Cooling air rises inside a motor pod at 0.12 m³/s, and too much of it slips past the motor's cooling fins. Please design something that sends it between them. There are 12 pods per aircraft, so 1,200 a year.

Measure from the motor's axis. The fins' tips are at radius 150 mm, their roots at 124. The pod's cowl is 0.8 mm aluminium sheet, 169.2 inside radius; your part is fixed in it and comes off with it, sliding down along the fins. Toward the arm, taken as 0°, sit the motor's feet and bracket. Cables also run down the pod there, at a radius of about 156, and reach 30° to each side.

The air is damp, and at most warm.

The open ring between fin tips and cowl has about 19,000 mm², about as much as the space among the fins. Air takes the easy way, so the ring has to be shut.

A flat ring of 0.8 mm 5052-H32 shuts most of it. It is laser-cut with no further forming, and welds to a cowl of the same thickness.

The outer radius is 169.15 mm, which leaves 0.05 mm in the cowl for the weld. The inner radius is 151.5 mm: the 1.5 mm to the fin tips lets the cowl slide off without catching. The leak that remains along the tips is about 1,150 mm².

The ring is open over 34° to each side of the arm. The feet and bracket pass through this gap when the cowl comes down, and the cables keep about 10 mm from the ring's ends. These 68° are about 3,600 mm² of the open ring, and bracket and cables fill only part of them. With the slit at the tips, up to 4,800 mm² thus stays open: the baffle shuts about three quarters of the ring, not all of it.

The part in CadQuery (millimetres):

```python
"""Air baffle. It shuts the gap between the fins' tips and the cowl"""

import math
import cadquery as cq


def polar(radius, angle):
    return radius * math.cos(math.radians(angle)), radius * math.sin(math.radians(angle))


POD_R = 170
COWL_T = 0.8
FIN_R = 150
BAFFLE_IN = FIN_R + 1.5
BAFFLE_GAP = 34


def wedge(angle):
    return (
        cq.Workplane("XY")
        .polyline([(0, 0), polar(2 * POD_R, -angle), polar(2 * POD_R, angle)])
        .close()
        .extrude(COWL_T)
    )


outer = POD_R - COWL_T - 0.05

result = (
    cq.Workplane("XY")
    .circle(outer)
    .circle(BAFFLE_IN)
    .extrude(COWL_T)
    .cut(wedge(BAFFLE_GAP))
)
```
